This carrier swings a robotic thumb across the palm and holds its base hinge.

Datum: the swing axis is x; z points to the thumb's hinge.

- Turns on a 4 mm axle with two pressed bushes, 5.5 mm outside, between x = 28.9 and 40.
- Behind x = 28.7 a fixed post fills a radius of 3.98 mm and stops the carrier's underside.
- Swing: from 60 degrees outward to 40 degrees across the palm, measured from square to the palm.
- Thumb hinge: 2 mm pin at x = 16, z = 18.5. The thumb's fork is 10.8 mm wide inside and stops on a shoulder 3.3 mm below the pin.
- Thumb drive: 6 mm wide tang on a 2 mm pin at x = 21.5, z = 9.7.
- Swing drive: ball centre at (37.5, -1.5, -8.4), on an M3 stud that stands 3.8 mm off its seat and slants 32 degrees from x; up to 297 N.
- Thumb load: 6 N, 134 mm from the hinge.
- Width 18 mm at most, inside a soft boot.
- 300 a year.

The post occupies the space under the thumb's hinge, so the hub sits ahead of it and two cheeks reach back over the top. Their underside is 4 mm from the axis; it clears the post and lands on its slopes at each end of the swing.

The cheeks are 16.6 mm apart outside. Each joins the hub through a section 2 mm thick and 6.9 mm long. The 6 N load, about 150 mm away, gives 0.90 N m; over 31.7 mm³ that is 28 MPa, low for aluminium 7075-T6. That is for a push on the thumb's pad. Only the hub and the pins tie the cheeks together, so the same 6 N from the side loads them harder: its 0.80 N m at the hinge pulls one cheek along the thumb and pushes the other back, with 96 N each, 8.4 mm apart. That is worst with the thumb raised about 60 degrees from the swing axis, where the force passes 21.4 mm from the middle of each cheek's section. There it gives 2.05 N m over 15.9 mm³ along the section's length, or 129 MPa, and 0.26 N m over 4.6 mm³ across its 2 mm, or 56 MPa. With 6 MPa from the force itself that is about 190 MPa, under two fifths of the alloy's yield strength of about 500 MPa, so the cheeks hold.

A 6.2 mm slot takes the drive's tang. Above the shoulder the cheeks narrow to 10.6 mm, so they enter the thumb's fork with 0.1 mm on each side, and the step itself is the thumb's stop.

The crank under the hub has a slanted face for the ball stud. The piece is milled from several sides; the hub's bore and the stud's thread are made in jigs.

The model, in FreeCAD:

```python
"""Gimbal. Its hub turns on the post's axle and carries the crank. Two cheeks reach back over the post to the base cylinder's tang and the thumb's hinge, and leave the boot room to fold behind them."""

import math
import FreeCAD as App
import Part
from FreeCAD import Vector

PIN_D = 2
SWING_BUSH = (4, 5.5, 4)
SIDE_PLAY = 0.1
POCKET_R = 1.6
TANG_W = 6
THUMB_BALL_STAND, THUMB_BALL_THREAD = 3.8, 3  # a ball joint's stud
BASE_HINGE = (16, 18.5)
BASE_ANCHOR = (21.5, 9.7)
GIMBAL_W = 16.6
GIMBAL_GAP = 12.6
HUB_R, HUB_X, SADDLE_END = 4, (28.9, 40), 35.8  # the gimbal's hub; its cheeks pass over the post at the same height
SADDLE_TOP = HUB_R - 0.05  # just under the cheeks, so that the window between them breaks through
HORN_W, HORN_STEP = 10.6, 3.3  # the gimbal's cheeks narrow this far under the hinge
OPPOSE_LEAN = (60, -40)  # from outward to across the palm
OPPOSE_MID, OPPOSE_CRANK, OPPOSE_BALL_X, STUD_SLANT = sum(OPPOSE_LEAN) / 2, 8.5, 37.5, 32

X, Y, Z = Vector(1, 0, 0), Vector(0, 1, 0), Vector(0, 0, 1)


def outline(*points):
    """A face through (x, y) or (x, y, corner radius)."""
    spots, edges, ends = [Vector(p[0], p[1], 0) for p in points], [], []
    for k, p in enumerate(points):
        at = spots[k]
        a, b = (spots[k - 1] - at).normalize(), (spots[(k + 1) % len(spots)] - at).normalize()
        if len(p) == 2:
            ends.append((at, None, at))
            continue
        half = math.acos(a.dot(b)) / 2
        ends.append((at + a * (p[2] / math.tan(half)), at + (a + b).normalize() * (p[2] / math.sin(half) - p[2]), at + b * (p[2] / math.tan(half))))
    for k, (first, middle, last) in enumerate(ends):
        if (first - ends[k - 1][2]).Length > 1e-6:
            edges.append(Part.LineSegment(ends[k - 1][2], first).toShape())
        if middle is not None:
            edges.append(Part.Arc(first, middle, last).toShape())
    return Part.Face(Part.Wire(edges))


def block(x0, x1, y0, y1, z0, z1):
    return Part.makeBox(x1 - x0, y1 - y0, z1 - z0, Vector(x0, y0, z0))


def swung(spot, angle):
    """Where spot lies, once it is turned by angle."""
    turned = App.Rotation(Z, angle).multVec(Vector(spot[0], spot[1], 0))
    return turned.x, turned.y


def along_x(face, x0, x1):
    """Extrudes a (y, z) sketch."""
    seat = App.Placement(Vector(x0, 0, 0), App.Rotation(Vector(1, 1, 1), 120))
    return face.transformed(seat.toMatrix()).extrude(Vector(x1 - x0, 0, 0))


def along_y(face, y0, y1):
    """Extrudes an (x, z) sketch."""
    seat = App.Placement(Vector(0, y0, 0), App.Rotation(X, 90))
    return face.transformed(seat.toMatrix()).extrude(Vector(0, y1 - y0, 0))


def along_z(face, z0, z1):
    """Extrudes an (x, y) sketch."""
    return face.translated(Vector(0, 0, z0)).extrude(Vector(0, 0, z1 - z0))


def cross_holes(d, *spots):
    return [Part.makeCylinder(d / 2, 40, Vector(x, -20, z), Y) for x, z in spots]


def crank_frame():
    """The seat of the ball stud on the gimbal's crank, z along the stud."""
    lean = App.Placement(Vector(0, 0, 0), App.Rotation(X, -OPPOSE_MID))
    ball = App.Placement(Vector(OPPOSE_BALL_X, 0, -OPPOSE_CRANK), App.Rotation(Z, -STUD_SLANT) * App.Rotation(Y, 90))
    return lean * ball * App.Placement(Vector(0, 0, -THUMB_BALL_STAND), App.Rotation())


(x0, x1), (hinge_x, hinge_z), (pin_x, pin_z), half = HUB_X, BASE_HINGE, BASE_ANCHOR, GIMBAL_W / 2
seat = crank_frame().toMatrix()

crank = along_x(outline(swung((-HUB_R, 0), OPPOSE_MID), (-1.2, -OPPOSE_CRANK - 3, 2.5), (7, -OPPOSE_CRANK - 3, 2.5), swung((half, 0), OPPOSE_MID)), x0, SADDLE_END)
crank = crank.rotated(Vector(0, 0, 0), X, -OPPOSE_MID)
crank = crank.cut(block(-12, 12, -12, 12, 0, 10).transformed(seat))

part = along_y(outline((hinge_x + 2.7, HUB_R, 2), (x0, HUB_R), (x0, 0), (SADDLE_END, 0), (SADDLE_END, pin_z - 0.5, 2), (pin_x + 2.6, pin_z + 1.3, 3), (hinge_x + 1, pin_z + 4, POCKET_R),
                       (hinge_x + 3.2, hinge_z + 2.6, 2.4), (hinge_x - 2.2, hinge_z + 2.6, 2.4), (hinge_x - 3.7, pin_z + 3.7, 2)), -half, half)
part = part.cut(block(0, 30, HORN_W / 2, 20, hinge_z - HORN_STEP, 30))
part = part.cut(block(0, 30, -20, -HORN_W / 2, hinge_z - HORN_STEP, 30))
window = outline((pin_x + 2.2, -GIMBAL_GAP / 2, POCKET_R), (45, -GIMBAL_GAP / 2, POCKET_R), (45, GIMBAL_GAP / 2, POCKET_R), (pin_x + 2.2, GIMBAL_GAP / 2, POCKET_R))
part = part.cut(along_z(window, SADDLE_TOP, 30))
part = part.cut(block(0, pin_x + 6, -TANG_W / 2 - SIDE_PLAY, TANG_W / 2 + SIDE_PLAY, HUB_R, 30))
part = part.fuse(crank).removeSplitter()
part = part.fuse(Part.makeCylinder(HUB_R - 0.1, x1 - x0, Vector(x0, 0, 0), X)).removeSplitter()
part = part.cut(Part.makeCylinder(SWING_BUSH[1] / 2, x1 - x0, Vector(x0, 0, 0), X))
for hole in cross_holes(PIN_D, BASE_HINGE, BASE_ANCHOR):
    part = part.cut(hole)
part = part.cut(Part.makeCylinder(THUMB_BALL_THREAD / 2, 10, Vector(0, 0, -10)).transformed(seat))

result = part.removeSplitter()
Part.show(result)
```
